A scissor lift has four arms. Each is a hollow box, 50 mm thick, with one of these plates on either side. Origin at the centre pivot, x along the arm.
- End pivots at (818, 55) and (-818, -55), in bosses of 70 mm diameter; a hub of 80 mm at the origin. All are welded in.
- When folded, only 49 mm is free beyond each end pivot, toward the base's feet or the deck.
- When folded, a tube of the other pair lies below two of the four arms. Its upper corners, before rounding, are at (645, -81) and (744, -94).
- Each plate takes 2.6 kNm at the hub, with 26 kN of pull.
- 1,200 a year, all alike.

The folded lift sets the outline. Round noses of 45 mm radius about the end pivots keep 4 mm from feet and deck. From each nose one long edge runs straight, 100 mm from the centre, which makes the arm 200 mm deep where the moment is greatest.

The opposite edge of each nose rises at 25°. At x = 645 it is 75 mm below the centreline, about 5 mm clear of the tube's corner even without its rounding. The result looks the same after half a turn, so one plate serves both sides of all arms.

The plate is 6 mm S355. Through the hub's hole, bending gives 70 MPa and the pull 36 MPa: about 105 MPa, with no help counted from the rest of the box.

It is laser-cut. The holes are 0.4 mm larger than bosses and hub, so these slip in before welding. The knees have a 13 mm radius, so that a bent rim can follow them.

The model, in CadQuery:

```python
"""Arm plate."""

import math
import cadquery as cq

ARM_PINS = 1640
ARM_DEPTH = 200
ARM_NOSE = 45
ARM_TAPER = 25
ARM_PLATE_T = 6
ARM_STRIP_T = 5
ARM_STRIP_R = 8
BOSS_D = 70
HUB_D = 80
BOSS_PLAY = 0.4
SIDES = (-1, 1)
PIN_V = ARM_DEPTH / 2 - ARM_NOSE
PIN_U = math.sqrt(ARM_PINS**2 / 4 - PIN_V**2)


def arm_edge(inset):
    """Half of an arm's outline, moved in by inset: a long edge from nose to knee, then the taper to the other nose."""
    r, taper = ARM_NOSE - inset, math.radians(ARM_TAPER)
    nose = (-PIN_U - r * math.sin(taper), -PIN_V + r * math.cos(taper))
    top = ARM_DEPTH / 2 - inset
    knee = (nose[0] + (top - nose[1]) / math.tan(taper), top)
    return (PIN_U, top), knee, nose, (-PIN_U - r, -PIN_V), (-PIN_U, -top)


start, knee, nose, tip, end = arm_edge(0)
side = (
    cq.Workplane("XY")
    .moveTo(*start)
    .lineTo(*knee)
    .lineTo(*nose)
    .threePointArc(tip, end)
    .lineTo(-knee[0], -knee[1])
    .lineTo(-nose[0], -nose[1])
    .threePointArc((-tip[0], -tip[1]), start)
    .close()
    .pushPoints([(PIN_U, PIN_V), (-PIN_U, -PIN_V)])
    .circle((BOSS_D + BOSS_PLAY) / 2)
    .pushPoints([(0, 0)])
    .circle((HUB_D + BOSS_PLAY) / 2)
    .extrude(ARM_PLATE_T / 2, both=True)
)
for way in SIDES:
    side = (
        side.edges("|Z")
        .edges(cq.selectors.NearestToPointSelector((knee[0] * way, knee[1] * way, 0)))
        .fillet(ARM_STRIP_R + ARM_STRIP_T)
    )

result = side
```
